- Pushes a strip of staples forward in an air stapler's magazine. x is measured back from the driver's axis, z up from the top of the rail.
- Rail: an upright U, 11.5 mm wide outside and 9.5 mm inside; the staples straddle it.
- Staples: 12.8 mm crown, 0.5 mm high. The magazine is 14 mm wide, narrowing to 13.1 mm at the nose.
- The driver's channel has its rear face at x 0.65. The blade comes down there even when the strip has run out.
- Tension spring inside the rail: axis at z -4.6, hooked in front at x 6, rear hook wanted near x 57.5; roughly 1 to 7 N.
- Lid: underside at z 0.9, with a lengthwise bead 2 mm higher. A cross edge at x 9.8 in that bead must draw the pusher back when the lid opens.
- Travel 118 mm, up to a stop at x 176.
- 1,500 yearly, in cardboard dust.

The pusher has to follow the same path as a staple, so I give it a staple's section: an inverted U, 12.8 mm wide, in 0.5 mm DC01 sheet, pressed and zinc plated. It clears the rail by 0.15 mm a side, and its top lies level with the crowns. Its legs are 10 mm deep and it is 57 mm long, which keeps it straight on the rail.

The legs lead the top by 0.65 mm and reach the channel's rear face, so the last staple is pushed fully home. That puts them beside the blade's path, so their upper front edge slopes, and a descending blade turns them back.

Two tongues are bent from the same sheet. A 5 mm tab at the rear goes down inside the rail, with a 2 mm hole for the spring. A 2.5 mm dog near the front stands 2 mm above the top and runs in the lid's bead. Its front face is at x 9.8, where the lid's edge catches it.

The part in FreeCAD (millimetres):

```python
"""Pusher. x is the brief's; z is not: here the top of the rail lies at z 67.1."""

import FreeCAD as App
import Part
from FreeCAD import Vector

HALF = 15
CHANNEL_T = 1.3
SEAM_X = -CHANNEL_T / 2
RIB_Z = 55.5
LOCK_X = 179
LOCK_Z = 62.5
OPEN = 116
LID_CATCH = dict(d=6, length=25, ball=3.5, stroke=1, socket=3)  # a ball plunger, long series
LOCK_D = LID_CATCH["d"]
RAIL_TOP = 67.1
PUSHER_W, PUSHER_T, PUSHER_H, PUSHER_X = 12.8, 0.5, 10, (1.3, LOCK_X - LOCK_D / 2 - OPEN - 2)
TOE = [(PUSHER_X[0], RAIL_TOP - 0.8), (SEAM_X + CHANNEL_T, RAIL_TOP - 2.8)]  # the pusher's legs lead; the blade turns them back by this slope
DOG_H, DOG_W, TAB_W, TAB_L, TAB_ROOT, HOOK_HOLE = 2, 2.5, 5, 10, 2, 2
DOG_X = 9.8
DOG_WINDOW = ((DOG_X - 3, DOG_X + TAB_ROOT), (-2, 2))


def prism(points, width):
    """An outline in XZ, extruded to both sides of y 0."""
    outline = [Vector(x, -width / 2, z) for x, z in points]
    face = Part.Face(Part.makePolygon(outline + outline[:1]))
    return face.extrude(Vector(0, width, 0))


def round_corner(shape, x, z, r):
    """Fillet the edge along Y whose middle is at (x, 0, z)."""
    middle = Vector(x, 0, z)
    edge = min(shape.Edges, key=lambda e: e.CenterOfMass.distanceToPoint(middle))
    return shape.makeFillet(r, [edge])


def angle(corner, u, v, t, r, width):
    """A sheet that is bent square: its outer corner in XZ, and the signed length of each leg."""
    (a, b), du, dv = corner, t * u / abs(u), t * v / abs(v)
    sheet = prism([(a, b), (a + u, b), (a + u, b + dv), (a + du, b + dv), (a + du, b + v), (a, b + v)], width)
    sheet = round_corner(sheet, a, b, r + t)
    return round_corner(sheet, a + du, b + dv, r)


def block(length, width, height, z_top, r):
    """A bar along X from x 0, with its two long top edges rounded."""
    bar = Part.makeBox(length, width, height, Vector(0, -width / 2, z_top - height))
    edges = [e for e in bar.Edges if e.BoundBox.XLength > length / 2 and e.CenterOfMass.z > z_top - height / 2]
    return bar.makeFillet(r, edges)


top, (front, back), t = RAIL_TOP + PUSHER_T, PUSHER_X, PUSHER_T

inside = block(back - TAB_ROOT, PUSHER_W - 2 * t, PUSHER_H, RAIL_TOP, t / 2)
side = prism([(front, top), *TOE, (TOE[1][0], RIB_Z), (back, RIB_Z), (back, top)], 2 * HALF)
pusher = block(back - TAB_ROOT, PUSHER_W, PUSHER_H, top, t / 2 + t).cut(inside).common(side)

# the spring hooks in here
pusher = pusher.fuse(angle((back, top), -TAB_ROOT, TAB_ROOT - TAB_L, t, t, TAB_W))

# the lid draws it back by this dog
(x0, x1), (y0, y1) = DOG_WINDOW
window = Part.makeBox(x1 - x0, y1 - y0, t, Vector(x0, y0, RAIL_TOP))
pusher = pusher.cut(window).fuse(angle((DOG_X, RAIL_TOP), TAB_ROOT, DOG_H + t, t, t, DOG_W))

hook_hole = Part.makeCylinder(HOOK_HOLE / 2, 1, Vector(back, 0, LOCK_Z), Vector(-1, 0, 0))
pusher = pusher.cut(hook_hole).removeSplitter()

result = pusher
Part.show(result)
```
